- Lowest plate of a camera drone's body; it carries four arms, the electronics and, slung beneath, the battery.
- Datum: centreline; seen from above with the nose toward you, x to the right, y to the tail, in mm. All places are mirrored left and right.
- Arm screws, M3, which also locate the arms: (47.4, −53.3), (32.6, −43.0), (44.5, 34.9), (31.9, 22.0).
- Pillars on top, held by M3 screws from below: x 19.2 at y −108, −55.5 and 44.
- Circuit boards: M3 on two 30.5 squares centred at y −25 and 18.5, screws from below.
- Battery 48 wide, from y −46 to 109, on a pad underneath; 20 wide straps at y −25 and 80.
- The video unit's sleeve, 32 long, stands on top, centred at y −81.8, and a heat pad under the unit cools it into the plate.
- The sleeve's two 3 × 6 aerial clips pass through at (±5.8, −94.8); a grommet with a 5 neck at (5.5, −53) only.
- Loads: 227 N down at each inner arm screw and 258 N up at each outer one, from 31 N of thrust on each arm; 22 N from the battery at 3 g.
- Outdoors, dry. 200 a year.

The battery's pad lies on the underside, so the screws that it covers must end flush, and I sink the front pillars' screws alike. That sets the thickness. An M3 countersink 6.8 mm wide is 1.75 mm deep, and 3 mm sheet leaves 1.25 mm under the head.

I choose 7075-T6 sheet, laser-cut, because the part is flat, and only its countersinks and close holes need a drill. The eight arm holes are drilled to 3.1 mm, since they locate the arms. The other M3 holes are 3.3 mm.

The plate is 47 mm wide at nose and tail, about the width of the battery. It spreads only from the front arms to the rear ones, with 7 mm radius lobes round the outer screws. The front strap passes through two slots 3 mm wide, with at least 5 mm of metal outside them. At the tail there is no such width, so the strap sits in edge notches 1.5 mm deep and 22 mm long, which keep it from sliding. The clip holes have 0.3 mm of play all round.

The model, in build123d:

```python
"""Bottom plate."""

import math
from build123d import *

M3_HOLE = 3.3
ROOT_HOLE = 3.1  # drilled close, so that its two screws locate an arm
COUNTERSINK = 6.8  # ISO 10642 M3
PLAY = 0.3  # between cut or printed faces and what they pass
BOTTOM_T = 3
FRONT_MOTOR, FRONT_ANGLE = (155.5, -129), -35
REAR_MOTOR, REAR_ANGLE = (137, 129), 45.5
ROOT_LOBE = 7
ROOT_SCREWS = (132, 150)
BODY_HALF = 23.5
STANDOFF_X = 19.2
NOSE_Y = -108
MID_Y = -55.5
TAIL_Y = 44
WAIST_X, WAIST_Y, BOTTOM_END = 33, (-28, 8), 96
STRAP_SLOT_W, STRAP_X = 3, (25, 22)  # the slots in front, the notches at the tail
STACK_PITCH, STACK_Y = 30.5, (-25, 18.5)  # standard 30.5 mm board pattern
STRAP_Y = (-25, 80)
STRAP_W = 20
VIDEO_Y = -81.8
VIDEO_SLEEVE_L = 32
CLIP = (3, 6)
CLIP_X = 5.8
CLIP_Y = VIDEO_Y + (CLIP[1] - VIDEO_SLEEVE_L) / 2
COAX_HOLE = 5
COAX_HOLE_AT = (5.5, -53)
SIDES = (-1, 1)
FLIP = Rot(180, 0, 0)
ARMS = [Pos(side * x, y) * Rot(0, 0, angle if side > 0 else 180 - angle)
        for (x, y), angle in ((FRONT_MOTOR, FRONT_ANGLE), (REAR_MOTOR, REAR_ANGLE)) for side in SIDES]
TOWARD_WAIST = (-1, 1, 1, -1)


def on_arm(arm, inward, across=0, z=0):
    """A point of an arm: inward from its motor, and across toward the body's waist."""
    return tuple((ARMS[arm] * Pos(-inward, across * TOWARD_WAIST[arm], z)).position)


def pairs(*places):
    return [(side * x, y) for x, y in places for side in SIDES]


ROOT_HOLES = [on_arm(arm, inward)[:2] for arm in range(4) for inward in ROOT_SCREWS]
STANDOFFS = pairs((STANDOFF_X, NOSE_Y), (STANDOFF_X, MID_Y), (STANDOFF_X, TAIL_Y))
BOARD_HOLES = pairs((STACK_PITCH / 2, -STACK_PITCH / 2), (STACK_PITCH / 2, STACK_PITCH / 2))
STACK_HOLES = [(x, middle + y) for middle in STACK_Y for x, y in BOARD_HOLES]


def lobe(x, y, radius):
    """A stop of an outline that it wraps round; a plain (x, y, radius) is a rounded corner."""
    return x, y, radius, True


def symmetric(half, axis="y"):
    sx, sy = (-1, 1) if axis == "y" else (1, -1)
    other = [(sx * x, sy * y, *rest) for x, y, *rest in half[::-1]]
    return half + other[other[0] == half[-1]:len(other) - (other[-1] == half[0])]


def contour(stops):
    """A face of straight lines and tangent arcs through corners and round lobes, anticlockwise."""
    count, edges, lines = len(stops), [], []
    wrap = [s[2] if len(s) > 3 else 0 for s in stops]
    at = [Vector(s[0], s[1]) for s in stops]
    for a in range(count):
        b = (a + 1) % count
        span = at[b] - at[a]
        way = span.normalized().rotate(Axis.Z, math.degrees(math.asin((wrap[a] - wrap[b]) / span.length)))
        out = Vector(way.Y, -way.X)
        lines.append([at[a] + out * wrap[a], at[b] + out * wrap[b], way])
    for k, stop in enumerate(stops):
        before, after = lines[k - 1], lines[k]
        if not wrap[k]:
            trim = stop[2] * math.tan(math.radians(before[2].get_angle(after[2])) / 2)
            before[1], after[0] = at[k] - before[2] * trim, at[k] + after[2] * trim
        if (before[1] - after[0]).length > 1e-6:
            edges.append(Edge.make_tangent_arc(before[1], before[2], after[0]))
    edges += [Edge.make_line(a, b) for a, b, _ in lines]
    face = Face(Wire(edges))
    return face if face.normal_at().Z > 0 else -face


def holes(places, diameter):
    """Round holes through the sketch that is being drawn."""
    for x, y in places:
        add(Pos(x, y) * Face(Wire.make_circle(diameter / 2)), mode=Mode.SUBTRACT)


def root_lobe(arm, screw, radius=ROOT_LOBE):
    return lobe(*on_arm(arm, ROOT_SCREWS[screw])[:2], radius)


(slot_x, strap_x), notch = STRAP_X, STRAP_W / 2 + 1
half = [lobe(STANDOFF_X, NOSE_Y, BODY_HALF - STANDOFF_X), (BODY_HALF, -57, 7), root_lobe(1, 0), (WAIST_X, WAIST_Y[0], 20),
        (WAIST_X, WAIST_Y[1], 25), root_lobe(3, 0), (BODY_HALF, 38, 7),
        (BODY_HALF, STRAP_Y[1] - notch - 2, 2), (strap_x, STRAP_Y[1] - notch, 2), (strap_x, STRAP_Y[1] + notch, 2),
        (BODY_HALF, STRAP_Y[1] + notch + 2, 2), (BODY_HALF, BOTTOM_END, 2)]
with BuildPart() as plate:
    with BuildSketch():
        add(contour(symmetric(half)))
        holes(ROOT_HOLES, ROOT_HOLE)
        holes(STANDOFFS + STACK_HOLES, M3_HOLE)
        with Locations(*pairs((slot_x + STRAP_SLOT_W / 2, STRAP_Y[0]))):  # battery strap slots
            SlotCenterToCenter(STRAP_W, STRAP_SLOT_W, rotation=90, mode=Mode.SUBTRACT)
        with Locations(*pairs((CLIP_X, CLIP_Y))):  # the aerial's clips pass here, and locate the video sleeve
            RectangleRounded(CLIP[0] + 2 * PLAY, CLIP[1] + 2 * PLAY, 0.5, mode=Mode.SUBTRACT)
        holes([COAX_HOLE_AT], COAX_HOLE)
    extrude(amount=BOTTOM_T)
    with Locations(*(Pos(x, y) * FLIP for x, y in STANDOFFS + STACK_HOLES)):
        CounterSinkHole(M3_HOLE / 2, COUNTERSINK / 2, counter_sink_angle=90)

result = plate.part
```
